- The bearing housing at the upper inboard joint of a vehicle's leg, where the leg meets a pair of links.
- Datum: the middle of the joint, along its pin.
- Carried by two 19 mm cheek plates of the leg, 86 to 105 from the middle on each side, with holes of 130.4.
- Links: their inner faces stand 120 from the middle on each side.
- Bearings: two flanged bushes for a 70 mm pin, 85.09 outside, 60 long, with flanges 110 × 5.
- One M8 grease nipple feeds both.
- Load: up to 350 kN across the pin, with the leg fully lowered.
- The cheeks are welded on, which draws the bores out of line.
- Eight a year, for use in sea water.

At eight a year I turn this from thick S355 tube, which welds readily to the cheeks. The outside is 130, a slip fit in their holes.

The length follows from the links: 240 between their faces, less two 5 mm flanges and 1 mm of play a side, leaves 228. The eye then stands 9 proud of each cheek, which gives the weld a ledge.

Each end has a seat of 85 for its bush, 62 deep. The bushes' middles lie 84 out and the cheeks' 95, so the load hardly bends the eye. The wall round a seat is 22.5, and each bush carries 175 kN at 175,000 / (70 × 59) = 42 MPa.

Between the seats the bore is 76.2, clear of the pin, and holds grease. A single tapped hole into that space feeds both bushes. The seats are finished in line after welding.

The part in build123d (millimetres):

```python
"""Short eye."""

import math
from build123d import *

LEAD_IN = 1
PIN_SEAT = 85
PIN_BUSH = 60
NIPPLE_THREAD = 8
EYE_D = 130
SHORT_EYE = 228
SUB = Mode.SUBTRACT


def sin(angle):
    return math.sin(math.radians(angle))


def tan(angle):
    return math.tan(math.radians(angle))


def line_of(points, closed=True):
    """Lines and arcs through points; a third number rounds that corner."""
    spots, runs = [Vector(p[0], p[1]) for p in points], []
    for k, (point, here) in enumerate(zip(points, spots)):
        if len(point) > 2 and point[2]:
            back, on = (spots[k - 1] - here).normalized(), (spots[(k + 1) % len(spots)] - here).normalized()
            half, radius = back.get_angle(on) / 2, point[2]
            crown = here + (back + on).normalized() * (radius / sin(half) - radius)
            runs.append((here + back * (radius / tan(half)), crown, here + on * (radius / tan(half))))
        else:
            runs.append((here,))
    edges = []
    for k, run in enumerate(runs):
        if len(run) > 1:
            edges.append(Edge.make_three_point_arc(*run))
        following = runs[(k + 1) % len(runs)][0]
        if (closed or k + 1 < len(runs)) and (following - run[-1]).length > 1e-4:
            edges.append(Edge.make_line(run[-1], following))
    return Wire(edges)


def outline(points, mode=Mode.ADD):
    """Adds a closed outline to the sketch."""
    face = Face(line_of(points))
    add(face if face.normal_at().Z > 0 else -face, mode=mode)


def cross_hole(diameter, reach, z=0, start=0):
    """A hole along x, from the axis or from start."""
    with Locations(Plane(((start + reach) / 2, 0, z), z_dir=OUT)):
        Cylinder(diameter / 2, reach - start, mode=SUB)


OUT = (1, 0, 0)


def eye_section(diameter, length, seat, depth, bore, lead_in=(LEAD_IN, LEAD_IN)):
    """A thick tube with a seat in each end."""
    end, rim = length / 2, diameter / 2
    half = [(bore / 2, end - depth - 2), (seat / 2, end - depth - 2), (seat / 2, end - lead_in[1]), (seat / 2 + lead_in[0], end), (rim - LEAD_IN, end), (rim, end - LEAD_IN)]
    outline([*half, *[(r, -z) for r, z in reversed(half)]])


diameter = EYE_D
length = SHORT_EYE
seat = PIN_SEAT
depth = PIN_BUSH
bore = 76.2

with BuildPart() as part:
    with BuildSketch(Plane.XZ):
        eye_section(diameter, length, seat, depth, bore)
    revolve(axis=Axis.Z)
    cross_hole(NIPPLE_THREAD, diameter)

result = part.part
```
